- The emergency stop of a robotic mower: a push moves a magnet toward a sensor under a sealed lid.
- Datum: the floor of the round well it sits in, on the axis; heights up.
- Well: 48.4 mm across at the floor, widening by 1° a side, rim at 12 mm, rising to 16 mm at the front (−x), where the panel round it is higher, 1.1 mm fillet at the floor.
- Guide: 8.06 mm bore from −8.3 to 9.7 mm in a 14 mm post; the guide's lower face is at −9.3 mm.
- Return spring round the post: 17 mm outside, 14 mm high when released.
- Magnet, 8 × 4 mm, 14.5 mm to one side: underside at −12 mm released, passing through a 12 mm hole. The lid is at −17 mm.
- Travel 4 mm. Push up to 150 N, also on the rim.
- Easy to see; sun and rain. 40,000 a year.

The button must be found at once and keep its colour in the sun, so it is ASA, injection moulded. The ASA is red, as an emergency stop must be: orange would be seen as soon, but doesn't mark one. Many red pigments fade outdoors, so this one must be a lightfast grade. The button fills the well, with about 0.6 mm of gap a side at its foot, and its sloping top stands 4 to 7 mm above the rim, where a palm can hit it.

It is a cup with a 2.3 mm wall. The wall's foot stands 4 mm above the floor and lands on it at full travel. At 150 N in the middle that ring is pressed at under 1 MPa, and the stem and magnet carry none of it. A 0.6 mm chamfer clears the well's fillet.

A push on the rim tilts the button, so a long stem, 7.5 mm at its tip, runs the full length of the guide. It ends level with the guide's lower face, where a screw and washer keep the button in. Four ribs meet the spring at 14 mm. A separate post holds the magnet, and in its 12 mm hole it also stops the button from turning.

The model, in CadQuery:

```python
"""Stop button, in red ASA. The origin lies on its axis, 201 mm below the floor of the well; z points up."""

import math
import cadquery as cq

STOP_X = 188
STOP_TRAVEL = 4
CONSOLE_Z = 184
SMALL_PILOT_D = 2.3
STOP_FLOOR = 201
STOP_FOOT = 191.7
STOP_MAGNET = (STOP_X, 14.5)
ROOT_FILLET = 0.8


def slope(degrees):
    return math.tan(math.radians(degrees))


def post(at, root, tip, d, draft=0.6):
    """A boss or core pin along Z, d across at its tip."""
    way = math.copysign(1, tip - root)
    height = abs(tip - root)
    cone = cq.Solid.makeCone(d / 2 + height * slope(draft), d / 2, height, cq.Vector(at[0], at[1], root), cq.Vector(0, 0, way))
    return cq.Workplane(obj=cone)


def pilot(mouth, floor, d, draft=0.55):
    """A cored hole for a thread-forming screw or a pressed part, with its lead-in."""
    way, r, depth = math.copysign(1, floor - mouth), d / 2, abs(floor - mouth)
    points = [(0, mouth), (r + 0.5, mouth), (r, mouth + way * 0.5), (r - depth * slope(draft), floor), (0, floor)]
    return cq.Workplane("XZ").polyline(points).close().revolve(360, (0, 0, 0), (0, 1, 0))


def rib(start, end, angle, root, tip, thick, draft=0.6):
    """A drafted radial wall from start to end, at an angle about Z, so thick at its tip."""
    grow = abs(tip - root) * slope(draft)
    return (
        cq.Workplane("XY", origin=((start + end) / 2, 0, root))
        .rect(end - start + 2 * grow, thick + 2 * grow)
        .extrude(tip - root, taper=draft)
        .rotate((0, 0, 0), (0, 0, 1), angle)
    )


STOP_SPRING = dict(wire=1.0, outer=17, active_coils=4, free_length=24, fitted_length=14)
STOP_WELL_R = 24.2
PANEL_FILLET = 1.1  # between the walls of the panel, and of the stop button
STOP_TOP = cq.Plane(origin=(0, 0, 219.5), xDir=(1, 0, -0.09), normal=(0.09, 0, 1))
STOP_HEEL = 0.6

r, foot, magnet = STOP_WELL_R - 0.5, STOP_FLOOR + STOP_TRAVEL, (0, STOP_MAGNET[1])

part = (
    post((0, 0), foot, 225, 2 * r - 0.75, 1)
    .cut(cq.Workplane(STOP_TOP).rect(80, 80).extrude(20))
    .faces(">Z").edges().fillet(2)
    .faces("<Z").edges().chamfer(STOP_HEEL)  # clears the fillet in the well
)
cavity = (
    post((0, 0), foot - 1, 225, 2 * r - 5.35, 1)
    .cut(cq.Workplane(STOP_TOP).workplane(offset=-2.4).rect(80, 80).extrude(20))
    .faces(">Z").edges().fillet(PANEL_FILLET)
)
part = part.cut(cavity)

# spring seat, stem and magnet post
seat = STOP_FLOOR + STOP_SPRING["fitted_length"]
part = (
    part.union(post((0, 0), 218, STOP_FOOT, 7.5, 0.5))
    .edges(cq.selectors.BoxSelector((-5, -5, 216), (5, 5, 218.5), boundingbox=True))
    .fillet(ROOT_FILLET)
)
for angle in (45, 135, 225, 315):
    part = part.union(rib(3.5, 9.5, angle, 218, seat, 1.5))
part = (
    part.union(post(magnet, 218, CONSOLE_Z + STOP_TRAVEL + 1, 11, 0.5))
    .union(rib(19, r - 1.6, 90, 218, foot + 2, 2.4))
    .cut(pilot(STOP_FOOT, 216, SMALL_PILOT_D))
    .cut(post(magnet, CONSOLE_Z + STOP_TRAVEL, CONSOLE_Z + STOP_TRAVEL + 5, 8.08, 0.55))
    .cut(post(magnet, CONSOLE_Z + STOP_TRAVEL + 2, 216.5, 6.2))
)

result = part
```
